A bent dispensing tip sits on a tapered cone and must stay aimed while it turns. A nut holds it there. Heights are measured up from the cone's lower end.

- Tip: a flange 7.8 mm across whose underside lies 5.5 mm up and top 7 mm up. Below the flange is a round hub, 6 mm across, down to -5 mm.
- Holder: an M10x1 male thread from 9 to 15.4 mm up, with a shoulder at 17 mm.
- The nut must press the flange upward and never bottom on the shoulder.
- Glue at up to 0.7 MPa pushes the tip off with about 11 N.
- Tips are changed by hand, often with gloves on, and the nut is cleaned in solvent.
- It has to reach into small housings, so 16 mm across at most.
- One a robot, 400 a year.

Gloves, solvent and a fine thread opened every day point to stainless steel. I turn it from 303 bar and knurl the outside for grip, which the model leaves out.

The nut is 13 mm across and 17.5 mm long. An inner shoulder catches the flange: above it the bore is 9 mm and clears the 7.8 mm flange, below it 6.3 mm and passes only the hub. The M10x1 thread engages the holder over 6.4 mm, far more than 11 N needs.

With the shoulder on the flange, the nut's top ends 1.5 mm short of the holder, so tightening always goes into the cone.

The lower 7.5 mm surrounds the hub with 0.15 mm of play all round and limits how far a knock can tilt the tip. Outside, that end tapers to 9.4 mm so that it reaches further into a housing.

CAD program (build123d, mm):

```python
"""Tip nut. Its shoulder, Z = 0, draws the tip's flange up the cone."""

from build123d import *

PZ = (0, 0, 1)
CUT = Mode.SUBTRACT
LOCK_THREAD = 10
TIP_NUT_D, TIP_NUT_Z, TIP_NUT_TAP, TIP_NUT_BORE = 13, (-7.5, 10), 7.5, 6.3


def facing(point, way):
    return Location(Plane(point, z_dir=way))


def outline(points, mode=Mode.ADD):
    turn = sum(a[0] * b[1] - a[1] * b[0] for a, b in zip(points, points[1:] + points[:1]))
    Polygon(*(points if turn > 0 else points[::-1]), align=None, mode=mode)


def drill(points, way, d, depth):
    """Holes into a face that looks along way."""
    with Locations(*[facing(p, way) for p in points]):
        Cylinder(d / 2, depth, align=(Align.CENTER, Align.CENTER, Align.MAX), mode=CUT)


def turn(points, mode=Mode.ADD):
    """Revolves (radius, z) points about Z."""
    with BuildSketch(Plane.XZ) as half:
        outline(points)
    revolve(half.sketch, Axis.Z, mode=mode)


r, (low, top) = TIP_NUT_D / 2, TIP_NUT_Z
with BuildPart() as piece:
    turn([(0, top), (r - 0.3, top), (r, top - 0.3), (r, -1.5), (r - 1.8, low), (0, low)])
    for d, depth in ((LOCK_THREAD, TIP_NUT_TAP), (LOCK_THREAD - 1, top), (TIP_NUT_BORE, top - low)):
        drill([(0, 0, top)], PZ, d, depth)

result = piece.part
```
